People switch a circuit breaker with this grip, pushing with up to 50 N over 10,000 operations indoors at 40 °C, and it must survive 80 N at its tip. Heights are from the handle's pivot: it sits on a nylon stub of 9.4 × 5.4 mm with 1 mm corners, which tapers 0.6° a side from a shoulder at 38.6 mm to its top at 51 mm and has a 2.3 mm hole down its middle to 42.7 mm. We need 100,000 a year, each fitted from above once the front cover is on; the handle moves along a 14.6 mm wide slot in that cover, and the grip may rise to 78 mm.

I make the grip 13.2 mm wide, which leaves 0.7 mm on each side in the slot. Its tip is at 62.5 mm, well inside the room. It is 9.2 mm thick at the foot and 8 mm near the rounded tip.

The socket follows the stub's taper with 0.1 mm play a side and covers its whole length, so the two share the bending. One screw enters through a well in the tip and seats 2 mm above the stub.

Three shallow grooves on each face, at 3 mm pitch, keep a finger from slipping. The lowest cuts into the wall round the socket, 11.5 mm below the tip. Even if the grip carried the whole moment there, it would see about 80 × 11.5/88 = 10 MPa. Glass-filled nylon takes that easily, and it insulates the hand.

The grooves face the two directions of push, so the grip is injection moulded on its side. Two slides form the socket and the screw's well.

CAD program (CadQuery, mm):

```python
"""Handle grip."""

import cadquery as cq

DRAFT = 0.6
WALL = 2
PLAY = 0.2
DOME_R = 41
CLEAR = 3.2
WELL = 6
SKIRT_R = DOME_R - WALL - 0.5
STUB, STUB_TOP, GRIP_SEAT = (9.4, 5.4), 51, 53
GRIP_W, GRIP_ROOT, GRIP_TOP, GRIP_R, GRIP_RIBS = 13.2, 9.2, 62.5, 4, (51, 54, 57)


def grip_socket():
    plan = cq.Sketch().rect(STUB[0] + PLAY, STUB[1] + 0.2).vertices().fillet(1)
    return (
        cq.Workplane("XY", origin=(0, 0, SKIRT_R))
        .placeSketch(plan)
        .extrude(STUB_TOP - SKIRT_R, taper=DRAFT)
    )


def grip_well():
    well = (
        cq.Workplane("XY", origin=(0, 0, GRIP_TOP + 1))
        .circle((WELL - 0.1) / 2)
        .extrude(GRIP_SEAT - GRIP_TOP - 1, taper=DRAFT)
    )
    screw = (
        cq.Workplane("XY", origin=(0, 0, STUB_TOP))
        .circle(CLEAR / 2)
        .extrude(GRIP_SEAT - STUB_TOP)
    )
    return well.union(screw)


body = (
    cq.Workplane("YZ")
    .moveTo(-GRIP_ROOT / 2, SKIRT_R + 0.1)
    .lineTo(GRIP_ROOT / 2, SKIRT_R + 0.1)
    .lineTo(GRIP_R, GRIP_TOP - GRIP_R)
    .threePointArc((0, GRIP_TOP), (-GRIP_R, GRIP_TOP - GRIP_R))
    .close()
    .extrude(GRIP_W, both=True)
)
ribs = (
    cq.Workplane("YZ")
    .pushPoints([(s * (GRIP_R + 0.9), z) for s in (-1, 1) for z in GRIP_RIBS])
    .circle(2.4 / 2)
    .extrude(GRIP_W, both=True)
)
ends = (
    cq.Workplane("XY")
    .polyline([
        (GRIP_W / 2 - 0.1, -6), (GRIP_W / 2, 0), (GRIP_W / 2 - 0.1, 6),
        (-GRIP_W / 2 + 0.1, 6), (-GRIP_W / 2, 0), (-GRIP_W / 2 + 0.1, -6),
    ])
    .close()
    .extrude(GRIP_TOP + 1)
)

result = body.cut(ribs).intersect(ends).cut(grip_socket()).cut(grip_well())
```
